- Leads a 12.8 mm cable harness out of a robot's shoulder and up inside the swinging arm, and keeps it off everything that stands still. It turns with the arm, through 226°.
- Datum: shoulder axis along x; z is the way the harness leaves, y across it.
- Standing hub: bore 102 mm, from x = −81.5 to −46. The harness comes in through it.
- Motor on the axis, turning with the guard: 54 mm diameter from x = −70 to −36, then 70 mm.
- Arm: two lugs with faces at x = −38, looking toward −x, M4 threads at (y, z) = (−19, 55) and (27, 51). Each lug comes from a wall at x = −41 and crosses the plane of these faces above its thread, 12 mm wide, from z = 71 to 82.
- The motor's own two leads, 5 mm together, join the harness on the way up.
- Load: only the cables' pull, in every cycle.
- Greased, closed space; 600 a year.

The harness has to pass between a turning motor and a standing bore, so the guard must be thin. It is 1.5 mm S235, laser cut and bent once, then tumbled so that no edge cuts the braid, and zinc plated.

A tongue 15 mm wide reaches into the hub at 48 mm radius, out to x = −74. It clears the bore by 3 mm in the middle and about 2.4 mm at its corners. The harness is tied on its inner side, which leaves over 6 mm to the motor's 54 mm end.

The bend has a 13.5 mm radius on the cable's side, so the harness turns on 13.5 + 6.4 = 20 mm at its middle. From there a back plate rises to z = 122, on the lugs' faces.

Ties go through pairs of 3 × 6 mm eyes. Only two of the seven are closed: the other five, both on the tongue among them, are centred on an edge and so are open notches 1.5 mm deep. One tie holds the harness in the hub and one near the top. A lane beside it takes the motor's leads, which have another tie low on the plate.

CAD program (CadQuery, mm):

```python
"""J2 cable guard."""

import math
import cadquery as cq


def ring(pcd, count, start=0, about=(0, 0)):
    """Evenly spaced points on a pitch circle."""
    turns = [math.radians(start + 360 * k / count) for k in range(count)]
    return [(about[0] + pcd / 2 * math.cos(t), about[1] + pcd / 2 * math.sin(t)) for t in turns]


CLEAR = {3: 3.4, 4: 4.5, 5: 5.5, 6: 6.6, 8: 9}
BRACKET_T = 1.5
TIE_EYE, HARNESS_BAR, LEAD_BAR = (3, 6), 12, 6  # a tie goes through two eyes and round the bar between them
LEAD_LANE = (HARNESS_BAR + LEAD_BAR) / 2 + TIE_EYE[0]  # leads that are tied beside the harness share an eye with it
GUARD_R, GUARD_BEND, GUARD_TIP, GUARD_FACE, GUARD_SCREWS = 48, 12, -74, -38, [(-19, 55), (27, 51)]
GUARD_BACK = [(-12, 62), (-12, 48, 3), (-26, 48, 3), (-26, 69, 3), (-7.5, 69, 2), (-7.5, 122, 2), (16.5, 122, 2), (16.5, 69, 2), (47, 69, 6), (47, 44, 3), (20, 44, 3), (20, 62)]
GUARD_TIES = (-64, 114, (42.5, 54))  # on the tongue, at the head, and for the motor's own leads


def tie_eyes(bar, tie):
    """The centres of the two eyes of a tie round a cable that runs along the sketch's y."""
    return ring(bar + TIE_EYE[0], 2, 0, tie)


GUARD_HALF = (HARNESS_BAR + TIE_EYE[0]) / 2


def guard_back():
    _, head, leads = GUARD_TIES
    plane = cq.Workplane("YZ", origin=(GUARD_FACE - BRACKET_T, 0, 0))
    back = plane.polyline([point[:2] for point in GUARD_BACK]).close().extrude(BRACKET_T)
    # a third number rounds that corner
    for y, z, *radius in GUARD_BACK:
        if radius:
            corner = cq.selectors.NearestToPointSelector((GUARD_FACE - BRACKET_T / 2, y, z))
            back = back.edges(corner).fillet(radius[0])

    # the inner eye of the leads at the head is the harness's own
    eyes = tie_eyes(HARNESS_BAR, (0, head)) + tie_eyes(LEAD_BAR, (LEAD_LANE, head))[:1] + tie_eyes(LEAD_BAR, leads)
    windows = plane.pushPoints(eyes).rect(*TIE_EYE).extrude(BRACKET_T).edges("|X").fillet(1)
    screws = plane.pushPoints(GUARD_SCREWS).circle(CLEAR[4] / 2).extrude(BRACKET_T)
    return back.cut(windows).cut(screws)


t, top = BRACKET_T, GUARD_BACK[0][1]
tongue = (
    cq.Workplane("XZ")
    .moveTo(GUARD_TIP, GUARD_R - t)
    .lineTo(GUARD_FACE - t - GUARD_BEND, GUARD_R - t)
    .tangentArcPoint((GUARD_FACE, GUARD_R + GUARD_BEND), relative=False)
    .lineTo(GUARD_FACE, top)
    .lineTo(GUARD_FACE - t, top)
    .lineTo(GUARD_FACE - t, GUARD_R + GUARD_BEND)
    .tangentArcPoint((GUARD_FACE - t - GUARD_BEND, GUARD_R), relative=False)
    .lineTo(GUARD_TIP, GUARD_R)
    .close()
    .extrude(GUARD_HALF, both=True)
)
tongue_eyes = (
    cq.Workplane("XY", origin=(0, 0, GUARD_R - t))
    .pushPoints([(GUARD_TIES[0], -GUARD_HALF), (GUARD_TIES[0], GUARD_HALF)])
    .rect(TIE_EYE[1], TIE_EYE[0])
    .extrude(t)
    .edges("|Z")
    .fillet(1)
)
guard = tongue.cut(tongue_eyes).union(guard_back())

result = guard
```
